On the flank of a robot's elbow, a plate of 112 × 166 mm carries a motor that points outward and 28° down, and both the motor and a bearing boss beside it need shielding from knocks and coolant. With v running up the plate from its centre, the motor is 60 mm square at v = −31 and 96 mm long, with plugs out to v = −70; the boss is 48 mm across at v = 25 and 38 mm high. M4 threads sit at (±50, ±45), leads of 6 and 5 mm arrive at the lower end, and the yearly need is 400.

One cover takes in motor and boss together: 86 mm wide, 161 mm long and 103 mm high, within the plate's outline. The motor's end then has 4.5 mm of air. With so little to spare the wall must be even, so the part is moulded in black ABS at 2.5 mm rather than formed from sheet.

The boss needs less than half of the motor's height. The upper end is therefore cut off by a slope that falls to 46 mm at the edge. That saves bulk where people may brush past, and coolant runs off it.

The lead notch is at the lower end, where the leads arrive, and open at the rim. The cover points downward, so water that gets in gathers at its outer end, and the motor has to be sealed itself. Two 6 mm holes through that end, at (±30, −70), drain it to less than 2 mm, which lies below the motor. Without them, coolant would stand some 35 mm deep there, over the end of the motor, before it reached the notch. With one at each side, the cover also drains when the elbow tips. Four ears, 3 mm thick, carry 4.5 mm screw holes outside the walls. The walls taper by 1.6° to leave the mould.

CAD program (build123d, mm):

```python
"""J4 motor cover."""

import math
from dataclasses import dataclass
from build123d import *

TOP = Location()
SIDE = Plane.XZ.location
END = Plane.YZ.location
LEAD_IN = 0.5
METRIC = {3: (0.5, 3.4, 6, 5.5, 2.5), 4: (0.7, 4.5, 8, 7, 3), 5: (0.8, 5.5, 10, 8.5, 4), 6: (1, 6.6, 11, 10, 5),
          8: (1.25, 9, 15, 13, 6), 10: (1.5, 11, 18, 16, 8), 12: (1.75, 13.5, 20, 18, 10), 16: (2, 17.5, 26, 24, 14)}


def polar(radius, angle, about=(0, 0)):
    return about[0] + radius * math.cos(math.radians(angle)), about[1] + radius * math.sin(math.radians(angle))


def four(u, v):
    return [(u, v), (-u, v), (-u, -v), (u, -v)]


def up(level):
    return Pos(0, 0, level)


def outline(corners, at=TOP):
    """A face with the corners (u, v) or (u, v, radius)."""
    spots, edges, runs = [Vector(c[0], c[1]) for c in corners], [], []
    for k, corner in enumerate(corners):
        here, radius = spots[k], corner[2] if len(corner) > 2 else 0
        back, on = (spots[k - 1] - here).normalized(), (spots[(k + 1) % len(spots)] - here).normalized()
        half = math.radians(back.get_angle(on)) / 2
        reach = radius / math.tan(half)
        runs.append((here + back * reach, here + on * reach, radius and here + (back + on).normalized() * (radius / math.sin(half) - radius)))
    for (_, last, _), (start, end, crown) in zip(runs[-1:] + runs, runs):
        edges.append(Edge.make_line(last, start))
        if crown != 0:
            edges.append(Edge.make_three_point_arc(start, crown, end))
    face = Face(Wire(edges))
    return at * (face if face.normal_at().Z > 0 else -face)


def pad(u0, u1, v0, v1, radius=0, at=TOP):
    return outline([(u0, v0, radius), (u1, v0, radius), (u1, v1, radius), (u0, v1, radius)], at)


def prism(face, start, end, taper=0, mode=Mode.ADD):
    """Extrudes a face from one level above its plane to another."""
    normal = face.normal_at()
    return extrude(Pos(normal * start) * face, abs(end - start), dir=normal * math.copysign(1, end - start), taper=taper, mode=mode)


@dataclass(frozen=True)
class Holes:
    """Like holes in one face: their mouths, the way out of the metal, and steps (diameter, depth) from the mouth inward."""
    kind: str
    mouths: list
    out: Vector
    steps: tuple
    through: bool = False
    size: float = 0
    sunk: float = 0
    pitch: float = 0

    @property
    def seats(self):
        return [Plane(mouth - self.out * self.sunk, z_dir=self.out).location for mouth in self.mouths]

    def section(self):
        points, top = [(0, 0)], 0
        for d, depth in self.steps:
            lead = {"bored": LEAD_IN, "countersunk": 0.62 * self.size - (d - self.size) / 2}.get(self.kind, 0) * (top == 0)
            points += [(d / 2 + lead, 0), (d / 2, -lead)] if lead else [(d / 2, -top)]
            points.append((d / 2, -depth))
            top = depth
        drill_point = 0 if self.through or self.kind == "bored" else d / 2 / math.tan(math.radians(70))
        return points + [(0, -top - drill_point)]

    def threads(self):
        return [{"male": False, "d": self.size, "pitch": self.pitch, "from": mouth, "to": mouth - self.out * self.steps[0][1]} for mouth in self.mouths]


def on(frame, level, way, points=((0, 0),)):
    """Mouths on the frame's face at that level, which looks up (1) or down (-1) its z."""
    return [(frame * Pos(u, v, level)).position for u, v in points], Plane(frame).z_dir * way


def clear(where, size, depth, sunk=0, spot_face=0):
    _, hole, counterbore, _, _ = METRIC[size]
    return Holes("drilled", *where, ((spot_face or counterbore, sunk),) * bool(sunk) + ((hole, depth),), True, size, sunk)


def drilled(where, d, depth, through=True):
    return Holes("drilled", *where, ((d, depth),), through)


def cut(*groups):
    for holes in groups:
        cutter = Solid.revolve(outline(holes.section(), SIDE), 360, Axis.Z)
        add([Plane(mouth, z_dir=holes.out).location * cutter for mouth in holes.mouths], mode=Mode.SUBTRACT, clean=False)


J4_COVER_BOLTS = four(50, 45)
MOULD_WALL, EAR = 2.5, 3
J3_COVER = (56, 170)
J4_COVER = (43, -81, 80, 103, 46)
J4_COVER_HOLES = clear(on(TOP, EAR, 1, J4_COVER_BOLTS), 4, EAR)
J4_COVER_DRAINS = drilled(on(TOP, J4_COVER[3], 1, [(30, -70), (-30, -70)]), 6, MOULD_WALL + 1)  # the cover points downward, so coolant gathers at its outer end


def j4_cover_body(wall):
    half, low, high, top, eave = J4_COVER
    with BuildPart() as body:
        prism(pad(wall - half, half - wall, low + wall, high - wall, 10 - wall), 0, top - wall, taper=1.6)
        split(bisect_by=Plane((0, high, eave), z_dir=(0, *polar(1, 48))).offset(-wall), keep=Keep.BOTTOM)
        fillet([e for e in body.edges() if e.bounding_box().min.Z > eave - 10], 5 - wall)
    return body.part


def cover_notch(name):
    """The slot in a cover's rim where its leads enter."""
    at = {"J3": Pos(J3_COVER[0] + 9, 0) * END, "J4": Pos(0, J4_COVER[1]) * SIDE}[name]
    return Solid.extrude(outline([(-13, -1), (13, -1), (11, 18, 6), (-11, 18, 6)], at * up(-6)), Plane(at).z_dir * 8)


with BuildPart() as cover:
    add(j4_cover_body(0))
    for u, v in J4_COVER_BOLTS[::3]:
        prism(pad(-u - 6, u + 6, v - 8, v + 8, 5), 0, EAR, taper=2)
    add([j4_cover_body(MOULD_WALL), cover_notch("J4")], mode=Mode.SUBTRACT)
    cut(J4_COVER_HOLES, J4_COVER_DRAINS)

result = cover.part
```
